- Seals the rear cover of a robot's elbow against dust and splashes, to IP54. Belt and wiring behind it are dry.
- Datum: the centre of the joint's large arc, radius 76.5 mm. The small arc, radius 52 mm, is centred 126 mm to the side; straight tangents join them.
- The cover's wall stands on the outer 5.5 mm of this outline. The housing's opening begins 8.5 mm in round the large arc and 9.5 mm in elsewhere. Round each screw the housing has a 12 mm boss and the cover a 19 mm one, both flush with their faces.
- Six M5 screws pass through: four 69.5 mm from the datum at 60, 110, 229 and 300°, and two 45 mm from the small arc's centre at ±40°.
- Both faces are milled, and 0.8 mm is left between them when the screws are tight.
- The cover comes off for belt service.
- 400 a year.

With 0.8 mm left between the faces, a 1 mm sheet is squeezed by a fifth, enough to follow milled metal without being pushed out. NBR stands the odd smear of grease from the gears nearby.

The band is 8 mm wide. That covers the cover's 5.5 mm wall with some room for misplacing, and stops at least half a millimetre short of the housing's opening, so the band doesn't hang inside near the belt. Round each screw it widens to a 13 mm disc with a 5.5 mm hole. This leaves nearly 4 mm of rubber inside the screw, of which the housing's boss backs 3.25 mm, and at least 4.25 mm outside it, and the screws also hold the gasket in place while the cover goes on.

It is one closed piece, without joints that could leak, stamped from sheet with a steel-rule die.

CAD program (CadQuery, mm):

```python
"""Rear gasket."""

import math
import cadquery as cq

CLEAR = {3: 3.4, 4: 4.5, 5: 5.5, 6: 6.6, 8: 9, 10: 11, 12: 13.5, 14: 15.5}  # clearance holes
GASKET = 1


def polar(radius, angle, centre=(0, 0)):
    return centre[0] + radius * math.cos(math.radians(angle)), centre[1] + radius * math.sin(math.radians(angle))


def pear_wire(pear, inset=0):
    """Two circles (centre, radius, centre, radius) and their outer tangents."""
    c1, r1, c2, r2 = pear[0], pear[1] - inset, pear[2], pear[3] - inset
    spread = math.degrees(math.acos((r1 - r2) / math.dist(c1, c2)))
    return (
        cq.Workplane("XY")
        .moveTo(*polar(r1, spread, c1))
        .threePointArc(polar(r1, 180, c1), polar(r1, -spread, c1))
        .lineTo(*polar(r2, -spread, c2))
        .threePointArc(polar(r2, 0, c2), polar(r2, spread, c2))
        .close()
    )


BARREL_D = 152
BULGE = ((0, 0), BARREL_D / 2 + 0.5, (126, 0), 52)
REAR_NOTCHES = (60, 110, 229, 300, -40, 40)
REAR_SCREWS = [polar(69.5, a) for a in REAR_NOTCHES[:4]] + [polar(45, a, BULGE[2]) for a in REAR_NOTCHES[4:]]
outline = BULGE
width = 8
screws = REAR_SCREWS
size = 5
boss = 13

bosses = cq.Workplane("XY").pushPoints(screws).circle(boss / 2).extrude(GASKET)
holes = cq.Workplane("XY").pushPoints(screws).circle(CLEAR[size] / 2).extrude(GASKET)

result = (
    pear_wire(outline)
    .extrude(GASKET)
    .cut(pear_wire(outline, inset=width).extrude(GASKET))
    .union(bosses)
    .cut(holes)
)
```
